Two flat decks form the body of a farm drone, with 72 mm between their facing sides. Your part holds them apart at the nose and again at the tail, so we need 600 a year for 300 aircraft.

Measure x from mid-length, z from mid-height and depth from the outer face. Each deck is 3.04 mm thick and has 4.5 mm holes at x ±62, at a depth of 10 mm. A plastic cover lies on the outer face with screw holes for M3 at x ±80, z ±20. It is 205 mm wide inside.

At the tail, two power sockets sit at x ±34. Each has a 36 mm round body that sticks out through your part and a 44 mm square flange behind it, with M3 holes on a 36 mm square. The flange must lie flat.

A swinging load pushes the upper deck 540 N sideways against the lower. Rain and dust get in.

Everything here asks for one upright face and two ledges, which is a channel. I have it extruded in 6061-T6, 72 mm high and 16 mm deep, sawn to 188 mm and anodised. The open side faces inward, so the socket flanges lie on the flat inner face of the web.

The flanges are 6 mm thick and tapped through, which gives the M4 × 8 screws nearly 5 mm of thread. The web is 4 mm, enough for M3. That saves nuts nobody could reach once the decks are on.

The socket holes are 36.5 mm, with 31.5 mm of web between them. At mid-height 115 mm of web is left, so 540 N makes only about 1 MPa of shear. I drill the nose beam with the same socket holes, unused there, so one jig and one stock item serve both ends.

The model, in OpenSCAD:

```openscad
// Cross beam.

$fn = 96;
eps = 1;

FRAME_H = 72;
BEAM_W = 16;
BEAM_WEB = 4;
BEAM_FLANGE = 6;
BEAM_SCREW = 10;
CROSS_BEAM_L = 188;
CROSS_SCREWS = [-62, 62];
COVER_SCREWS = [for (x = [-80, 80], z = [-20, 20]) [x, z]];
SOCKET_X = 34;
SOCKET_D = 36;
SOCKET_PITCH = 36;

// A channel with its back on x = 0, open toward +x.
module beam_section() {
    f = FRAME_H / 2 - BEAM_FLANGE;
    offset(r = 0.5) offset(delta = -0.5)    // outer corners
        offset(r = -2) offset(delta = 2)    // inner corners
            difference() {
                translate([0, -FRAME_H / 2]) square([BEAM_W, FRAME_H]);
                translate([BEAM_WEB, -f]) square([BEAM_W, 2 * f]);
            }
}

module flange_holes(places) {
    for (x = places, s = [-1, 1])
        translate([x, BEAM_SCREW, s * (FRAME_H - BEAM_FLANGE) / 2])
            cylinder(d = 4, h = BEAM_FLANGE + 2 * eps, center = true);
}

// A hole through the web.
module web_hole(x, z, d) {
    translate([x, -eps, z])
        rotate([-90, 0, 0])
            cylinder(d = d, h = BEAM_WEB + 2 * eps);
}

SOCKET_SCREWS = [for (s = [-1, 1], i = [-1, 1], j = [-1, 1])
    [s * SOCKET_X + i * SOCKET_PITCH / 2, j * SOCKET_PITCH / 2]];

difference() {
    rotate([90, 0, 90])
        linear_extrude(height = CROSS_BEAM_L, center = true)
            beam_section();

    flange_holes(CROSS_SCREWS);
    for (s = [-1, 1])
        web_hole(s * SOCKET_X, 0, SOCKET_D + 0.5);
    for (p = concat(COVER_SCREWS, SOCKET_SCREWS))
        web_hole(p[0], p[1], 3);
}
```
